- Shows the load rating of a scaffold bracket to the person fitting it.
- Sits in a recess in a powder-coated steel face: 44.5 mm wide, 103 mm high, 2.5 mm deep, open at the bottom, upper corners of 6.35 mm radius. Datum: middle of the recess floor's lower edge.
- Must stay below the surrounding face, since brackets are stacked and dragged against each other.
- Carries no load. Sees damp, dust and oily gloves for years.
- Goes on after the bracket's coating has been cured.
- One per bracket, 400 a year in lots of 50 to 100; the wording may change between lots.

The tag only has to stay legible and stay put, so it is white self-adhesive polyester, which stands up to damp and oil. Laser cutting needs no die, which suits small lots with changing print.

At 38.1 x 95.25 mm it fills most of the recess and leaves 3.2 mm at each side for placing it by hand. Set 3.2 mm above the open lower edge, it has 4.6 mm free at the top.

The corners have a 3.2 mm radius, because a sharp corner lifts first. At 0.5 mm thick the tag lies 2 mm below the steel face, out of reach of a flat surface dragged across it.

CAD program (FreeCAD, mm):

```python
"""Capacity tag. Origin: middle of the adhesive face."""

import FreeCAD as App
import Part
from FreeCAD import Vector

INCH = 25.4
TAG_W = 1.5 * INCH
TAG_H = 3.75 * INCH
TAG_R = INCH / 8
TAG_T = 0.5

tag = Part.makeBox(TAG_W, TAG_H, TAG_T, Vector(-TAG_W / 2, -TAG_H / 2, 0))
corners = [
    e for e in tag.Edges
    if abs(e.Vertexes[0].Z - e.Vertexes[-1].Z) > TAG_T / 2
]
result = tag.makeFillet(TAG_R, corners)

Part.show(result)
```
